A library robot's hub motor has a fixed axle that lies in an open saddle on its wheel carrier. This part closes the saddle from above and keeps the axle from turning or lifting.

Datum: the axle's centre.
- Axle: 16 mm diameter, with a 10 mm bore for the motor's lead and brake cable, and a flat on top, 7 mm above centre. The flat is as long as the saddle is wide; on the tyre's side it ends at a 22 mm shoulder, level with the saddle's edge.
- Saddle: its face is 6.7 mm above centre, 34 mm wide along the axle and 60 mm long across it, with 7 mm radii where it meets the walls at both ends.
- Two M6 threads in the saddle, 16 mm to either side of the axle.
- Motor torque on the axle: 12 N m at peak, both ways.
- The tyre, 46 mm to one side of the saddle's middle, pushes the axle up with 310 N in normal travel and up to 1,100 N on a hard bump.
- Indoors, dry. The axle must come out for service.
- 100 a year.

Torque tries to roll the axle's flat out from under the cap. The flat is 2 × √(8² − 7²) = 7.7 mm wide, so 12 N m needs 12 / 0.0039 = 3.1 kN of clamping. The tyre's push needs 1,100 × (46 + 17) / 17 = 4.1 kN. Two M6 screws at 4 kN each give 8 kN, enough for both.

A flat plate does this. It rests on the axle's flat and stays 0.3 mm clear of the saddle, so all the screw force goes into the axle. In bending, each screw pulls 12.1 mm outside the flat's edge: 4,000 × 12.1 / (34 × 7.94² / 6) = 135 N/mm², about half the yield of 6061-T6, in 7.94 mm plate.

Between the flat and the axle's bore, 7 − 5 = 2 mm of steel is left. Taken as a strip held at both ends across the 10 mm bore, it sees 8,000 × 10 / 12 / (34 × 2² / 6) = 294 N/mm². Quenched and tempered C45, which yields at 430, bears that; by this sum mild steel, at 235, does not. The brief doesn't name the axle's steel, so the motor's maker must confirm it.

It is as wide as the saddle, 34 mm, but only 48 mm long, which keeps its ends off the 7 mm radii. One edge comes level with the axle's shoulder; the 0.3 mm of play around each screw lets the plate sit just clear of it. The outline is laser-cut with 3 mm corners. The two 6.6 mm holes are drilled, and the plate is tumbled and anodised.

The model, in CadQuery:

```python
"""Axle cap. Its screws draw it onto the axle's flat before it reaches the saddle.

The origin is on the floor under the robot's middle, with z up. The axle runs along x; its centre, at the saddle's middle, is at (194, 0, 85).
"""

import cadquery as cq

BOTH = (-1, 1)
CAP_PLATE = 7.94
CLEAR = {3: 3.4, 4: 4.5, 5: 5.5, 6: 6.6, 8: 9}
WHEEL_D = 170
AXLE_FLAT = 7
ROD_X = 194
CARRIER_W = 34
SADDLE_L = 60
CAP_SCREW_Y = 16

AXLE_Z = WHEEL_D / 2
CAP_SCREWS = [(0, way * CAP_SCREW_Y) for way in BOTH]

result = (
    cq.Workplane("XY", origin=(ROD_X, 0, AXLE_Z + AXLE_FLAT))
    .rect(CARRIER_W, SADDLE_L - 12)
    .extrude(CAP_PLATE)
    .edges("|Z")
    .fillet(3)
    .faces(">Z")
    .workplane(origin=(ROD_X, 0, 0))
    .pushPoints(CAP_SCREWS)
    .hole(CLEAR[6])
)
```
